We need the floor and rear wall of a small outdoor robot's closed hull, 100 a year. Datum: hull centre, underside at z = 0, rear toward +x.

- The front shell's floor edge is at x = -98. Its top sheet rests on the rear wall at z = 100. The rear face is at x = 163, and the side plates' edges at y = ±112. These joints are permanent and tight.
- Gearheads reach down to z = 4.
- A tray 136.4 wide passes out through the rear wall, underside at z = 55.8. On it, from z = 57, slides a battery 132 x 35 with a 7 mm bevel on its upper edge at -y. The wrong way up, it must not enter.
- Two M4 door screws at y = ±75.5, z = 74.65 take 60 N together.
- Four M12 panel parts, each with a flat 5.45 below its axis, sit at (y, z) = (-102, 85), (-102, 64), (96, 86) and (96, 64). They must not turn.

Floor and rear wall in one piece save a seam at the lower rear edge. I laser it from 1.5 mm 5052, which bends and welds well, and make one bend with a 3 mm inside radius. It is welded to its neighbours, then powder coated. The sheet leaves 2.5 mm under the gearheads.

The battery opening is 137.2 x 37.7 mm: 0.8 wider than the tray, and 1.5 higher than tray and battery together. Its lower edge is the sill that carries the tray. The upper corner at -y is filled by a 9 mm chamfer. The bevelled edge of the pack clears it by 1.5 mm, while a square edge strikes it.

The panel holes are 12.4 mm with a flat 5.65 mm below centre, so each part has 0.2 mm play and cannot turn. The sheet would hold only two turns of an M4 thread, so the door screws get clinch nuts in 5.4 mm holes.

The part in CadQuery (millimetres):

```python
"""Hull floor."""

import math
import cadquery as cq

HULL_L = 326
HULL_W = 244
HULL_H = 101.5
CLEARANCE = 48.5
SHEET = 1.5
EDGE_R = 4.5  # outside all bends
SEAM_X = -98  # butt weld under the hull, behind the front motors
SIDE_FLANGE = 10
SHEET_W = HULL_W - 2 * SIDE_FLANGE
CLINCH = {4: (5.4, 7.9, 2), 5: (6.4, 8.7, 2)}  # shank, body, height
BATTERY = (304, 132, 35)
BATTERY_Z = 105.5  # underside
TRAY_T = 1.2
TRAY_Z = BATTERY_Z - TRAY_T
TRAY_PLAY = 1  # on each side of the battery
TRAY_W = BATTERY[1] + 2 * (TRAY_PLAY + TRAY_T)  # over the guides
BAY = (TRAY_W + 0.8, BATTERY[2] + TRAY_T + 1.5, 2)
BAY_KEY = 9
BAY_Z = TRAY_Z + BAY[1] / 2
DOOR_SCREW_PITCH = 151
PANEL_PLAY = 0.2
PANEL_HOLE = 12 + 2 * PANEL_PLAY
PANEL_FLAT = 5.45  # from the axis of a bush; it keeps the part from turning
FUSE_AT = (-102, 133.5)
SWITCH_AT = (96, 134.5)
CHARGE_AT = (-102, 112.5)
SIGNAL_AT = (96, 112.5)


def floor_sheet():
    """The floor and the rear wall, bent from one sheet."""
    x, bend = HULL_L / 2, EDGE_R - SHEET
    return (
        cq.Workplane("XZ")
        .moveTo(SEAM_X, 0)
        .lineTo(x - EDGE_R, 0)
        .tangentArcPoint((EDGE_R, EDGE_R))
        .lineTo(x, HULL_H - SHEET)
        .lineTo(x - SHEET, HULL_H - SHEET)
        .lineTo(x - SHEET, EDGE_R)
        .tangentArcPoint((-bend, -bend))
        .lineTo(SEAM_X, SHEET)
        .close()
        .extrude(SHEET_W / 2, both=True)
    )


def rear_plane(z=0):
    """The outside of the rear wall, seen from behind."""
    return cq.Workplane("YZ", origin=(HULL_L / 2, 0, z))


def bay_cutter():
    """Seen from behind; the filled corner matches the battery's bevel."""
    w, h = BAY[0] / 2, BAY[1] / 2
    return (
        rear_plane(BAY_Z - CLEARANCE)
        .polyline([(-w, -h), (w, -h), (w, h), (BAY_KEY - w, h), (-w, h - BAY_KEY)])
        .close()
        .extrude(-SHEET)
        .edges("|X")
        .fillet(BAY[2])
    )


def screw_cutter():
    """The holes for the door's nuts."""
    return (
        rear_plane(BAY_Z - CLEARANCE)
        .pushPoints([(-DOOR_SCREW_PITCH / 2, 0), (DOOR_SCREW_PITCH / 2, 0)])
        .circle(CLINCH[4][0] / 2)
        .extrude(-SHEET)
    )


def panel_cutter():
    """Four holes with a flat."""
    r, flat = PANEL_HOLE / 2, PANEL_FLAT + PANEL_PLAY
    half = math.sqrt(r**2 - flat**2)
    panel = rear_plane(-CLEARANCE)
    for y, z in (FUSE_AT, SWITCH_AT, CHARGE_AT, SIGNAL_AT):
        panel = (
            panel.moveTo(y - half, z - flat)
            .threePointArc((y, z + r), (y + half, z - flat))
            .close()
        )
    return panel.extrude(-SHEET)


pan = floor_sheet().cut(bay_cutter()).cut(screw_cutter()).cut(panel_cutter())

result = pan
```
